In a hand-driven pipe cutter, this toothed plate turns the blade step by step through 90°. It is the middle layer of a carrier, between two side plates that turn on the pivot. It closes anticlockwise, and angles count that way from a datum line that is fixed in the body and starts at the pivot.

1. Each squeeze can turn it 7.6°, and it then settles back about 2° onto a holding pawl. Close in 20 squeezes or fewer.
2. Both pawls are 3.5 mm wide with 1 mm round noses, working about 54.5 mm from the pivot. The holding pawl's nose beds at -33.7° to the datum line, and the drive pawl's pushes from -22.7° to -15.1°. The drive pawl pushes with up to 3,200 N, pointing 20° to 36° inward of the tangent.
3. The 2.9 mm blade's heel is a straight edge 16 mm behind the pivot, at 33° to the datum line when open. It presses with up to 5,400 N.
4. A pin with a 6 mm collar stands 44 mm out along the heel and 13 mm behind the pivot. It slides back 6.3 mm against a spring 2.8 mm in diameter and 13.3 mm long, which this plate houses.
5. Open, the plate rests on a 5 mm pin 55 mm from the pivot, at -129° to the datum line.
6. A return spring 6.3 mm in diameter lies behind the plate, in its plane. Open, it runs from a 3 mm pin in the side plates, 19 mm from the pivot at -90°, to a 3 mm pin in the body, 44 mm from the pivot at -119°.

Make 200,000 a year for dusty sites.

7.6° of drive less 2° of fall-back leaves room for a 5.5° pitch, and 90° then takes 16 squeezes.

The plate is 3 mm steel C45, fine-blanked for clean tooth faces, then hardened and nickel plated. Its 19 teeth run from 52.5 to 56.3 mm radius, before their corners are rounded. Each is about 5.0 mm wide at the root: 3,200 N / (5.0 × 3) = 213 MPa in shear. The faces lean about 7° from radial. The drive pawl pushes inward more steeply than that, so load draws it into the tooth. Gullets of 1.1 mm fit the 1 mm noses.

Beyond the last tooth is a plain land, on which the holding pawl rides in the last squeeze, and then a tail that meets the stop pin.

A slot behind the heel houses the release spring. The lug beyond that slot is set back 0.4 mm. The blade therefore bears on the solid plate and does not bend the lug. Three 4 mm holes take the rivets.

The model, in FreeCAD:

```python
"""Ratchet plate."""

import FreeCAD as App
import Part
from FreeCAD import Vector
from math import asin, atan2, cos, degrees, hypot, radians, sin, tan


def polar(radius, angle):
    return radius * cos(radians(angle)), radius * sin(radians(angle))


def turned(point, angle):
    return polar(hypot(*point), degrees(atan2(point[1], point[0])) + angle)


RELEASE_SLIDE = 6.3
HEEL_ANGLE = 33
HEEL = 16
HEEL_GAP = 0.05
HOOK_LIP = 7


def heel(out, ahead):
    """A place on the blade's heel: out from the pivot, and ahead toward the tip."""
    return turned((out, ahead), HEEL_ANGLE)


RATCHET_T = 3
TEETH, PITCH, FIRST_TOOTH, TOOTH_LEAN, TAIL = 19, 5.5, -16, 0.5, -126
ROOT_R, TIP_R, GULLET_R, TOOTH_R = 52.5, 56.3, 1.1, 0.5
LUG_R = 58
LUG_START = -9.7
SIDE_R = 52.5
LUG_RELIEF = 0.4  # the blade's heel bears inside the release spring's slot, and stays off the thin lug beyond it
RIVETS = [(44.5, -13.5), (17, -17), (-3, -42)]
RIVET_D = 4
RELEASE_OUT = 44
RELEASE_AHEAD = -13
SPRING_SEAT = -29.3
COLLAR_D = 6
TRAILING = [(-18, -42, 3), (6, -22, 2)]  # the ratchet plate's rear edge
RELEASE_SPRING = dict(wire=0.35, outer=2.8, active_coils=14, free_length=15.7)


def outline(corners):
    """A closed outline through (x, y, radius) corners, each rounded to its radius."""
    points = [Vector(x, y, 0) for x, y, _ in corners]
    rounds = []
    for i, (_, _, r) in enumerate(corners):
        corner = points[i]
        before = (points[i - 1] - corner).normalize()
        after = (points[(i + 1) % len(points)] - corner).normalize()
        half = before.getAngle(after) / 2
        start = corner + before * (r / tan(half))
        middle = corner + (before + after).normalize() * (r / sin(half) - r)
        end = corner + after * (r / tan(half))
        rounds.append((start, middle, end))

    edges = []
    for i, (start, middle, end) in enumerate(rounds):
        edges.append(Part.Arc(start, middle, end).toShape())
        edges.append(Part.LineSegment(end, rounds[(i + 1) % len(rounds)][0]).toShape())
    return Part.Wire(edges)


def arc(radius, start, end, r=1.2):
    """Corners of an arc about the pivot, with rounded ends."""
    run, half = radians(2), radians(abs(end - start) / 2 - 2)
    return [(*polar(radius / cos(run), start), r), (*polar(radius / cos(half), (start + end) / 2), radius), (*polar(radius / cos(run), end), r)]


def ratchet_outline():
    faces = [FIRST_TOOTH - PITCH * k for k in range(TEETH)]
    teeth = [c for a in faces for c in ((*polar(TIP_R, a + TOOTH_LEAN), TOOTH_R), (*polar(ROOT_R, a), GULLET_R))]
    tail = [(*polar(TIP_R, TAIL), TOOTH_R), (*polar(ROOT_R - 1.5, TAIL), 1.5)]
    back, wide, narrow, deep = -HEEL - HEEL_GAP, COLLAR_D / 2 + 0.2, RELEASE_SPRING["outer"] / 2 + 0.3, RELEASE_AHEAD - RELEASE_SLIDE
    flank = [(wide, deep - 1.7, 1), (narrow, deep - 3.4, 1), (narrow, SPRING_SEAT, 0.3)]
    inner, outer = [(wide, back, 0.6), *flank], [*flank[::-1], (wide, back - LUG_RELIEF, 0.6)]
    slot = [(*heel(RELEASE_OUT - w, ahead), r) for w, ahead, r in inner] + [(*heel(RELEASE_OUT + w, ahead), r) for w, ahead, r in outer]
    lug = arc(LUG_R, HEEL_ANGLE + degrees(asin((back - LUG_RELIEF) / LUG_R)), LUG_START)
    return [*teeth, *tail, *TRAILING, (*heel(-HOOK_LIP, back), 0.8), *slot, *lug, (*polar(SIDE_R, LUG_START - 1), 1.2)]


plate = Part.Face(outline(ratchet_outline())).extrude(Vector(0, 0, RATCHET_T))
plate.translate(Vector(0, 0, -RATCHET_T / 2))
rivets = [Part.makeCylinder(RIVET_D / 2, RATCHET_T + 2, Vector(x, y, -RATCHET_T / 2 - 1)) for x, y in RIVETS]

result = plate.cut(rivets)
Part.show(result)
```
